- Main body of a hosed-down conveyor gearmotor; 5,000 a year. Oil inside.
- Stations run rearward from the machine's face; heights from the output axis.
- Machine: spigot 95 × 3, four M8 on 115.
- Output bearings 80 × 16 from 8 and 71.5, with DIN 472 circlips outside them and a 0.5 shim at the rear. Seals 80 × 8 end at −3 and 101.
- Gear wheel 185.4 across, hub from 28 to 64, fitted after the motor.
- Rotor axis 101 up: seal 40 × 7 from 50, spring from 58, bearing 52 × 15 from 60.4, stator 104.1 × 44.8 from 79, 3 mm pin at 112.
- End shield at 101: bore 110, M5 on an 89 square, 3 mm dowel at 50.5 across and 33 below the rotor axis.
- Bottom cover 202.7 wide, stations 15 to 85, top at −78. Its bridge: two M5, 174 apart, station 57, height −64.
- Vent M10 × 1.
- Rating plate 34 × 22, glued on top.
- Front output bearing load up to 5.5 kN; torque 120 Nm.

The wheel arrives after the motor, so the case needs an opening of its own. I put it at the bottom, 191 mm wide for the 185.4 mm wheel, where the cover hides it. That keeps both output bearing seats in one casting and one through bore, so they line up.

The room round the wheel is wider than any of its openings, so it needs a sand core. A356 in a gravity die takes such a core, and the volume pays for the die. The case walls are 5.5 mm, but 4.5 before and behind the bottom cover, with 1.2° of draft, and the machined faces carry 1.5 mm of stock.

A partition with a seal seat parts oil from winding. Behind it the bearing seat and the stator bore are machined on one axis. The stator bore runs on inside the pilot for the end shield. The M8 holes are blind, with bosses behind them, so no oil can leak along the threads. The front face is slightly crowned.

CAD program (build123d, mm):

```python
"""Housing. z runs rearward from the machine's face, along the shafts; y runs up from the output axis."""

import math
from functools import cache
from build123d import *

OUTPUT_HEIGHT = 110
CENTRES = 101
CASE_HALF = 109.5
CASE_ARC = 221  # radius of the shoulders and of the bottom
SHOULDER_START = 10  # above the output axis
TOP_CORNER, BOTTOM_CORNER = 6, 8
FRONT_AT, FRONT_CROWN = 10.3, 800  # the front face bulges across its width
PARTING_AT = 54
UPPER_REAR_AT, LOWER_REAR_AT = 60, 90
SWEEP_R, SWEEP_TOP = 135, 75  # hollow sweep between the two rear faces
CASE_DRAFT = 1.2
CASE_EDGE = 3
CASE_WALL = 5.5
PAD_HALF, PAD_AT, PAD_TOP = 20, 26, 162.8  # seat of the rating plate
CAST_STOCK = 1.5
FLANGE_PCD, FLANGE_THREAD, FLANGE_THREAD_L, FLANGE_SINK_D = 115, 8, 13, 9
SPIGOT_D, SPIGOT_H = 95, 3
BOSS_D, BOSS_DRAFT = 107, 5
LUG_REACH, LUG_TIP, LUG_ROOT = 67, 18, 24
LUG_BACKING_D = 19  # keeps the blind threads out of the oil
REAR_BOSS_D = 94
MOTOR_HALF, MOTOR_ARC, MOTOR_CORNER = 60, 280, 6
JOINT_AT = 101
NECK_BLEND = 2
PILOT_D, PILOT_END_AT = 110, 125  # centres the end shield
DOWEL_D, DOWEL_L, DOWEL_SPOT = 3, 10, (50.5, -33)  # clocks it
STATOR_PIN_L = 6
STATOR_PIN_AT = 112
TIE_PITCH = 89
TIE_THREAD = 5
TIE_L = 25
TIE_GRIP = 14
PARTITION_AT = 48
OIL_THREAD = 10
PORT_BOSS_D = 18
PORT_BOSS_H = 3
VENT_SPOT = (80, 78)
LEDGE_DROP, LEDGE_T, LEDGE_W = 78, 6, 6
POCKET_HALF, POCKET_REAR_AT, POCKET_CORNER, APRON = 101.5, 85.5, 10, 4.5
BRIDGE_AT, BRIDGE_DROP, BRIDGE_SPAN = 57, 64, 174
BRIDGE_PAD = 14
BRIDGE_THREAD = 5
WHEEL_AT = 25
OUTPUT_BEARING = (50, 80, 16)
FRONT_BEARING = (25, 52, 15)
OUTPUT_CLIP = (2.5, 83.5, 2.65, 7, 8.5)
SEAT_GRIP = 0.02
SHIM_T = 0.5
OUTPUT_FRONT_AT, OUTPUT_REAR_AT = 8, 71.5
ROTOR_SEAL, ROTOR_SEAL_AT = (25, 40, 7), 50
WAVE_AT = 58
FRONT_BOSS_D = 60
FRONT_BOSS_END_AT = 76.5
STACK_AT = 79
STATOR_D = 104
OUTPUT_SEAT_D = OUTPUT_BEARING[1] - SEAT_GRIP
OUTPUT_GROOVES_AT = (OUTPUT_FRONT_AT - OUTPUT_CLIP[2], OUTPUT_REAR_AT + OUTPUT_BEARING[2] + SHIM_T)
PITCH = {2.5: 0.45, 3: 0.5, 4: 0.7, 5: 0.8, 6: 1, 8: 1.25}
UP, DOWN = (Align.CENTER, Align.CENTER, Align.MIN), (Align.CENTER, Align.CENTER, Align.MAX)


def polar(radius, angle):
    return radius * math.cos(math.radians(angle)), radius * math.sin(math.radians(angle))


def corners(width, height, y=0):
    return [(sx * width / 2, y + sy * height / 2) for sx, sy in ((1, 1), (-1, 1), (-1, -1), (1, -1))]


def tan(angle):
    return math.tan(math.radians(angle))


FLANGE_HOLES = [polar(FLANGE_PCD / 2, 90 * k) for k in range(4)]
VENT_AT = UPPER_REAR_AT + PORT_BOSS_H


def level(z):
    return Plane.XY.offset(z)


def plan(height):
    """A level plane at a height above the output axis: its own y runs rearward and its normal points down."""
    return Plane.XZ.offset(-height)


def drafted(sketch, plane, depth, angle, edge=0):
    """The sketch drawn out from a plane, narrowing as it goes, with its far edge rounded; a negative depth goes against the normal."""
    with BuildPart() as body:
        extrude(sketch, amount=depth, dir=(0, 0, 1))
        draft(body.faces().filter_by(lambda f: abs(f.normal_at().Z) < 0.5), Plane.XY, math.copysign(angle, depth))
        if edge:
            fillet(body.faces().sort_by(Axis.Z)[-1 if depth > 0 else 0].edges(), edge)
    return plane * body.part


def disc(d):
    with BuildSketch() as outline:
        Circle(d / 2)
    return outline.sketch


def rounded(width, height, radius):
    with BuildSketch() as outline:
        RectangleRounded(width, height, radius)
    return outline.sketch


def half_section(points):
    """The (radius, z) outline of a round piece, ready to revolve about z."""
    with BuildSketch(Plane.XZ) as section:
        with BuildLine():
            Polyline(*points, close=True)
        make_face()
    return section.sketch


def bore(points, y=0):
    """The room that a stepped bore takes, from its (radius, z) outline."""
    with BuildPart() as room:
        revolve(half_section([(0, points[0][1]), *points, (0, points[-1][1])]), Axis.Z)
    return Pos(0, y) * room.part


def tap_drill_depth(d, length):
    return length + 3 * PITCH[d]


def tapped(d, length):
    """A blind tapped hole that runs down from z = 0: the thread at its major diameter, then the drilled lead."""
    core, depth = (d - PITCH[d]) / 2, tap_drill_depth(d, length)
    with BuildPart() as hole:
        revolve(half_section([(0, 0), (d / 2, 0), (d / 2, -length), (core, -length), (core, -depth), (0, -depth - core * tan(20))]), Axis.Z)
    return hole.part


def reamed(d, length):
    """A blind reamed hole that runs down from z = 0, with the drilled lead below it."""
    core = d / 2 - 0.1
    with BuildPart() as hole:
        revolve(half_section([(0, 0), (d / 2, 0), (d / 2, -length), (core, -length), (core, -length - 1), (0, -length - 1 - core * tan(20))]), Axis.Z)
    return hole.part


def motor_outline(inset=0.0, corner=None):
    """The motor's section at the joint, or an outline parallel to it."""
    with BuildSketch() as outline:
        Rectangle(4 * MOTOR_HALF, 4 * MOTOR_HALF)
        for k in range(4):
            with Locations(polar(MOTOR_HALF - MOTOR_ARC, 90 * k)):
                Circle(MOTOR_ARC - inset, mode=Mode.INTERSECT)
        fillet(outline.vertices().filter_by(lambda v: min(abs(v.X), abs(v.Y)) > 1), corner or MOTOR_CORNER - inset)
    return outline.sketch


NECK_GROWTH = (JOINT_AT - PARTING_AT) * tan(CASE_DRAFT)


def neck_outline():
    """Motor neck and rear bearing boss at the parting line, blended into each other."""
    with BuildSketch() as outline:
        with Locations((0, CENTRES)):
            add(motor_outline(-NECK_GROWTH))
        Circle(REAR_BOSS_D / 2 + NECK_GROWTH)
        fillet(outline.vertices().filter_by(lambda v: v.Y > 1 and abs(math.hypot(v.X, v.Y) - REAR_BOSS_D / 2 - NECK_GROWTH) < 0.01), 4)
    return outline.sketch


def case_outline(inset):
    """The shield shape at the parting line: round bottom, straight flanks, shoulders that close in on the motor's top."""
    half, arc, top_arc = CASE_HALF - inset, CASE_ARC - inset, MOTOR_ARC + NECK_GROWTH - inset
    with BuildSketch() as outline:
        with Locations((0, SHOULDER_START)):
            Rectangle(2 * half, CASE_ARC, align=(Align.CENTER, Align.MIN))
        for side in (1, -1):
            with Locations((side * (CASE_HALF - CASE_ARC), SHOULDER_START)):
                Circle(arc, mode=Mode.INTERSECT)
        with Locations((0, SHOULDER_START)):
            Rectangle(2 * half, CASE_ARC, align=(Align.CENTER, Align.MAX))
        with Locations((0, CENTRES + MOTOR_HALF - MOTOR_ARC)):
            Circle(top_arc, mode=Mode.INTERSECT)
        with Locations((0, CASE_ARC - OUTPUT_HEIGHT)):
            Circle(arc, mode=Mode.INTERSECT)
        fillet(outline.vertices().filter_by_position(Axis.Y, CENTRES, CASE_ARC), TOP_CORNER)
        fillet(outline.vertices().filter_by_position(Axis.Y, -OUTPUT_HEIGHT, 0), BOTTOM_CORNER)
    return outline.sketch


def side_outline(inset):
    """The rear of the gear case seen from the side: deep below, a hollow sweep, shallow above."""
    centre, upper, lower = UPPER_REAR_AT + SWEEP_R, UPPER_REAR_AT - inset, LOWER_REAR_AT - inset
    knee = SWEEP_TOP - math.sqrt((SWEEP_R + inset) ** 2 - (centre - lower) ** 2)
    with BuildSketch(Plane.YZ) as outline:
        with BuildLine():
            Polyline((knee, lower), (-CASE_ARC, lower), (-CASE_ARC, 0), (CASE_ARC, 0), (CASE_ARC, upper), (SWEEP_TOP, upper))
            TangentArc((SWEEP_TOP, upper), (knee, lower), tangent=(-1, 0))
        make_face()
        fillet(outline.vertices().sort_by_distance((knee, lower, 0))[0], 12 - inset)
    return outline.sketch


@cache
def gear_case(inset=0.0):
    """The gear case as one solid: its skin, or with an inset the oil room."""
    with BuildPart() as case:
        for depth in (PARTING_AT, -PARTING_AT):
            add(drafted(case_outline(inset), level(PARTING_AT), depth, CASE_DRAFT))
        extrude(side_outline(inset), amount=CASE_ARC, both=True, mode=Mode.INTERSECT)
        with Locations((0, 0, FRONT_AT + FRONT_CROWN)):
            Cylinder(FRONT_CROWN - inset, 2 * CASE_ARC, rotation=(90, 0, 0), mode=Mode.INTERSECT)
        walls = case.faces().filter_by(lambda f: abs(f.normal_at().Z) < 0.1)
        rims = [e for e in case.edges() if sum(e in f.edges() for f in walls) == 1]
        fillet(rims, CASE_EDGE)
    return case.part


def flange_outline():
    with BuildSketch() as outline:
        Circle(BOSS_D / 2)
        root = BOSS_D / 2 - 2
        with PolarLocations(0, 4):
            Polygon((root, -LUG_ROOT / 2), (LUG_REACH, -LUG_TIP / 2), (LUG_REACH, LUG_TIP / 2), (root, LUG_ROOT / 2), align=None)
        fillet(outline.vertices().filter_by(lambda v: math.hypot(v.X, v.Y) > BOSS_D / 2 + 1), 1.5)
        fillet(outline.vertices().filter_by(lambda v: math.hypot(v.X, v.Y) < BOSS_D / 2 + 1), 4)
    return outline.sketch


def pocket_outline(inset=0.0):
    """The bottom cover's seat seen from below; its front follows the crown of the front face."""
    with BuildSketch() as outline:
        with Locations((0, POCKET_REAR_AT - inset)):
            Rectangle(2 * (POCKET_HALF - inset), POCKET_REAR_AT, align=(Align.CENTER, Align.MAX))
        with Locations((0, FRONT_AT + FRONT_CROWN)):
            Circle(FRONT_CROWN - APRON - inset, mode=Mode.INTERSECT)
        fillet(outline.vertices(), POCKET_CORNER - inset)
    return outline.sketch


@cache
def housing_skin():
    """The outside of the housing as cast, solid, with stock on the faces that are machined."""
    with BuildPart() as skin:
        add(gear_case())
        add(drafted(neck_outline(), level(PARTING_AT), JOINT_AT + CAST_STOCK - PARTING_AT, CASE_DRAFT))
        roots = skin.edges().filter_by_position(Axis.Z, UPPER_REAR_AT - 0.1, UPPER_REAR_AT + 5).filter_by_position(Axis.Y, CENTRES - MOTOR_HALF, CENTRES + MOTOR_HALF)
        fillet(roots.filter_by(lambda e: e.length > 20 and abs(abs(e.center().X) - MOTOR_HALF) < 3), NECK_BLEND)
        pilot, foot = PILOT_D / 2 + CAST_STOCK, JOINT_AT + CAST_STOCK
        add(bore([(pilot + 2, foot), (pilot + 0.9, foot + 0.5), (pilot + 0.5, foot + 1.6), (pilot - 0.3, PILOT_END_AT + CAST_STOCK)], CENTRES))
        add(drafted(disc(PORT_BOSS_D + 2), Plane((*VENT_SPOT, UPPER_REAR_AT - 1)), PORT_BOSS_H + 1 + CAST_STOCK, 10))
        with BuildSketch(level(0), mode=Mode.PRIVATE) as root:
            offset(flange_outline(), 2 * FRONT_AT * tan(BOSS_DRAFT))
        add(drafted(root.sketch, level(2 * FRONT_AT), -2 * FRONT_AT - CAST_STOCK, BOSS_DRAFT))
        front = skin.faces().filter_by(GeomType.CYLINDER).sort_by(SortBy.AREA).filter_by(lambda f: f.center().Z < 2 * FRONT_AT)[-1]
        fillet(front.inner_wires()[0].edges(), 2)
        add(drafted(disc(SPIGOT_D + 3), level(0), -SPIGOT_H - CAST_STOCK, BOSS_DRAFT))
        with BuildSketch(Plane.YZ):
            fall = (PARTING_AT - PAD_AT) * tan(CASE_DRAFT)
            Polygon((PAD_TOP - 4, PAD_AT - 3), (PAD_TOP, PAD_AT), (PAD_TOP + fall, PARTING_AT), (PAD_TOP - 4, PARTING_AT + 8), align=None)
        extrude(amount=PAD_HALF, both=True)
    return skin.part


@cache
def oil_room():
    """What the sand core leaves open: the gear space, the output bores and the bottom opening."""
    wall_at, boss_end = UPPER_REAR_AT - CASE_WALL, OUTPUT_FRONT_AT + OUTPUT_BEARING[2]
    with BuildPart() as room:
        add(gear_case(CASE_WALL))
        with Locations(plan(LEDGE_T - LEDGE_DROP)):
            Box(2 * CASE_ARC, 2 * CASE_ARC, CASE_ARC, align=UP, mode=Mode.SUBTRACT)
        add(drafted(disc(REAR_BOSS_D + 2), level(FRONT_AT), boss_end - FRONT_AT, 3), mode=Mode.SUBTRACT)
        for x, y in FLANGE_HOLES:
            add(drafted(disc(LUG_BACKING_D + 3), Plane((x, y, FRONT_AT)), boss_end - 1 - FRONT_AT, 5), mode=Mode.SUBTRACT)
        add(drafted(disc(REAR_BOSS_D + 1), level(LOWER_REAR_AT), OUTPUT_REAR_AT - 0.5 - LOWER_REAR_AT, 2), mode=Mode.SUBTRACT)
        add(drafted(disc(ROTOR_SEAL[1] + 13), Plane((0, CENTRES, wall_at + 1)), PARTITION_AT - wall_at - 1, 10), mode=Mode.SUBTRACT)
        with BuildSketch(plan(-BRIDGE_DROP - CAST_STOCK)):
            with Locations(*[(side * (BRIDGE_SPAN / 2 + BRIDGE_PAD), BRIDGE_AT) for side in (1, -1)]):
                SlotCenterToCenter(2 * BRIDGE_PAD, BRIDGE_PAD)
        extrude(amount=-BRIDGE_PAD - CAST_STOCK, mode=Mode.SUBTRACT)
        add(bore([(OUTPUT_BEARING[1] / 2 - CAST_STOCK, z) for z in (-SPIGOT_H - CAST_STOCK, JOINT_AT + CAST_STOCK)]))
        add(bore([(OUTPUT_BEARING[1] / 2 + 1.5, z) for z in (WHEEL_AT, OUTPUT_REAR_AT - 0.5)]))  # clears the wheel's hub
        extrude(plan(LEDGE_T + 1 - LEDGE_DROP) * pocket_outline(LEDGE_W), amount=OUTPUT_HEIGHT - LEDGE_DROP + LEDGE_T + 1)
        extrude(plan(-LEDGE_DROP - CAST_STOCK) * pocket_outline(CAST_STOCK), amount=OUTPUT_HEIGHT - LEDGE_DROP)
    return room.part


def stator_pocket():
    """The motor pocket as the die forms it, round the boss of the front bearing."""
    mouth, top = STATOR_D / 2 - 1.2, PILOT_END_AT + CAST_STOCK
    floor = mouth - (top - UPPER_REAR_AT) * tan(1.5)
    boss, seat, seal = FRONT_BOSS_D / 2, FRONT_BEARING[1] / 2 - CAST_STOCK, ROTOR_SEAL[1] / 2 - CAST_STOCK
    return bore([(seal - 4.5, PARTITION_AT), (seal - 4, ROTOR_SEAL_AT + CAST_STOCK), (seal - 0.4, ROTOR_SEAL_AT + CAST_STOCK), (seal, WAVE_AT + CAST_STOCK),
                 (seat - 0.5, WAVE_AT + CAST_STOCK), (seat, FRONT_BOSS_END_AT), (boss, FRONT_BOSS_END_AT), (boss + 0.6, UPPER_REAR_AT + 2), (boss + 2.6, UPPER_REAR_AT),
                 (floor - 2, UPPER_REAR_AT), (floor + 0.05, UPPER_REAR_AT + 2), (mouth, top)], CENTRES)


@cache
def housing_casting():
    with BuildPart() as casting:
        add(housing_skin())
        add(oil_room(), mode=Mode.SUBTRACT)
        add(stator_pocket(), mode=Mode.SUBTRACT)
    return casting.part


LEAD_IN, PILOT_PLAY = 0.6, 0.16  # the shrunk-in stator swells the pilot by 0.07
SEAL_LIP_D = ROTOR_SEAL[1] - 8
TIE_THREAD_L = TIE_L - TIE_GRIP + 2

seat, (_, clip_d, clip_w, *_) = OUTPUT_SEAT_D / 2, OUTPUT_CLIP
with BuildPart() as housing:
    add(housing_casting())
    # flange face and spigot
    spigot = SPIGOT_D / 2
    revolve(half_section([(0, -10), (0, -SPIGOT_H), (spigot - LEAD_IN, -SPIGOT_H), (spigot, LEAD_IN - SPIGOT_H), (spigot, 0), (CASE_HALF, 0), (CASE_HALF, -10)]), Axis.Z, mode=Mode.SUBTRACT)
    with Locations(Plane.XY.rotated((180, 0, 0))):
        with Locations(*FLANGE_HOLES):
            add(tapped(FLANGE_THREAD, FLANGE_THREAD_L), mode=Mode.SUBTRACT)
            Cone(0, FLANGE_SINK_D / 2, FLANGE_SINK_D / 2, align=DOWN, mode=Mode.SUBTRACT)
    # joint face and pilot
    pilot = (PILOT_D - PILOT_PLAY) / 2
    with Locations((0, CENTRES)):
        add(bore([(2 * CENTRES, JOINT_AT), (2 * CENTRES, PILOT_END_AT + 5)]) - bore([(pilot, JOINT_AT), (pilot, PILOT_END_AT - LEAD_IN), (pilot - LEAD_IN, PILOT_END_AT)]), mode=Mode.SUBTRACT)
    with Locations(*[(x, y, JOINT_AT) for x, y in corners(TIE_PITCH, TIE_PITCH, CENTRES)]):
        add(tapped(TIE_THREAD, TIE_THREAD_L), mode=Mode.SUBTRACT)
    with Locations((DOWEL_SPOT[0], CENTRES + DOWEL_SPOT[1], JOINT_AT)):
        add(reamed(DOWEL_D, DOWEL_L / 2 + 1), mode=Mode.SUBTRACT)
    # both output bearing seats in line, with their circlip grooves
    add(bore([(seat + LEAD_IN, -SPIGOT_H), (seat, LEAD_IN - SPIGOT_H), (seat, JOINT_AT - LEAD_IN), (seat + LEAD_IN, JOINT_AT)]), mode=Mode.SUBTRACT)
    for at in OUTPUT_GROOVES_AT:
        add(bore([(clip_d / 2, at), (clip_d / 2, at + clip_w)]), mode=Mode.SUBTRACT)
    # stator seat, bearing seat and seal seat
    stator, bearing, seal = STATOR_D / 2, FRONT_BEARING[1] / 2, ROTOR_SEAL[1] / 2
    add(bore([(stator, STACK_AT), (stator, PILOT_END_AT - LEAD_IN), (stator + LEAD_IN, PILOT_END_AT)], CENTRES), mode=Mode.SUBTRACT)
    add(bore([(SEAL_LIP_D / 2, PARTITION_AT - 1), (SEAL_LIP_D / 2, ROTOR_SEAL_AT), (seal, ROTOR_SEAL_AT), (seal, WAVE_AT - LEAD_IN), (seal + LEAD_IN, WAVE_AT), (bearing, WAVE_AT),
              (bearing, FRONT_BOSS_END_AT - LEAD_IN), (bearing + LEAD_IN, FRONT_BOSS_END_AT)], CENTRES), mode=Mode.SUBTRACT)
    with Locations(Location((0, CENTRES + stator, STATOR_PIN_AT), (-90, 0, 0))):
        Cylinder(DOWEL_D / 2, 2 * STATOR_PIN_L, mode=Mode.SUBTRACT)
    # vent port
    with Locations((*VENT_SPOT, VENT_AT)):
        Cylinder(PORT_BOSS_D / 2 + 1, CAST_STOCK + 1, align=UP, mode=Mode.SUBTRACT)
        Cylinder(OIL_THREAD / 2, PORT_BOSS_H + CASE_WALL + 2, align=DOWN, mode=Mode.SUBTRACT)
    # seat of the bottom cover, pads of the bridge
    extrude(plan(-LEDGE_DROP) * pocket_outline(), amount=OUTPUT_HEIGHT, mode=Mode.SUBTRACT)
    extrude(plan(-BRIDGE_DROP) * pocket_outline(LEDGE_W) & plan(-BRIDGE_DROP) * Pos(0, BRIDGE_AT) * rounded(2 * CASE_ARC, 2 * BRIDGE_PAD, 1), amount=CAST_STOCK + 1, mode=Mode.SUBTRACT)
    with Locations(plan(-BRIDGE_DROP)):
        with Locations(*[(side * BRIDGE_SPAN / 2, BRIDGE_AT) for side in (1, -1)]):
            Cylinder(BRIDGE_THREAD / 2, BRIDGE_PAD + 1, align=DOWN, mode=Mode.SUBTRACT)

result = housing.part
```
